A long, narrow water channel feeds the spray nozzles of a cleaning robot. It is moulded in polypropylene, open along its top, and needs closing for good.

- Channel body at the open face: 116 x 7 mm outside with 2.5 mm corners, and a wall of 1.5 mm all round. The opening is therefore 113 x 4 mm with 1 mm corners.
- Pressure inside: up to 2 bar from the pump, in short bursts.
- Water with a little window cleaner.
- No glue or loose seal, which could shed bits into nozzle holes of 0.4 mm.
- It must find its place by itself in assembly and must not stand out past the body's sides.
- Yearly need: 50,000.

With glue and gaskets ruled out, the lid is welded by ultrasound. That calls for the same polypropylene as the body.

A ridge runs all round the underside, along the middle of the body's wall. It is 0.7 mm wide at its foot and 0.5 mm high, with steep sides that leave a narrow crest. The crest melts first and spreads into a closed seam.

Inside the ridge a tongue reaches 1 mm down. It has 0.1 mm of play to the opening, so it centres the lid and holds melt back from the channel. The plate itself is 1.5 mm thick, and 2.5 mm with the tongue.

At 2 bar the opening of about 450 mm² lifts the lid with 90 N. Shared over some 235 mm of seam, 0.7 mm wide, that is about 0.55 MPa. Polypropylene welds less readily than ABS, so tightness has to be tested on every batch.

The outline equals the body's, 116 x 7 mm, and the piece is moulded without slides.

The part in CadQuery (millimetres):

```python
"""Spray bar lid."""

import cadquery as cq

DIRECTOR_W, DIRECTOR_H, DIRECTOR_SLOPE = 0.7, 0.5, 30.0  # energy director of the ultrasonic welds
LIP_PLAY = 0.1
TANK_WALL = 1.5
BAR_L = 116.0
BAR_W = 7.0


def bar_outline(grow=0):
    return cq.Sketch().rect(BAR_L + 2 * grow, BAR_W + 2 * grow).vertices().fillet(2.5 + grow)


def energy_director(outline):
    """A sharp ridge along the middle of a thin wall; outline(grow) is the wall's outer face."""
    underside = cq.Workplane("XY").workplane(invert=True)
    outer = underside.placeSketch(outline((DIRECTOR_W - TANK_WALL) / 2)).extrude(DIRECTOR_H, taper=DIRECTOR_SLOPE)
    inner = underside.placeSketch(outline(-(DIRECTOR_W + TANK_WALL) / 2)).extrude(DIRECTOR_H, taper=-DIRECTOR_SLOPE)
    return outer.cut(inner)


def make_spray_bar_lid():
    lid = cq.Workplane("XY").placeSketch(bar_outline()).extrude(TANK_WALL)
    tongue = (  # tongue of the weld
        cq.Workplane("XY")
        .placeSketch(bar_outline(-TANK_WALL - LIP_PLAY))
        .extrude(-DIRECTOR_H - 0.5)
    )
    return lid.union(tongue).union(energy_director(bar_outline))


result = make_spray_bar_lid()
```
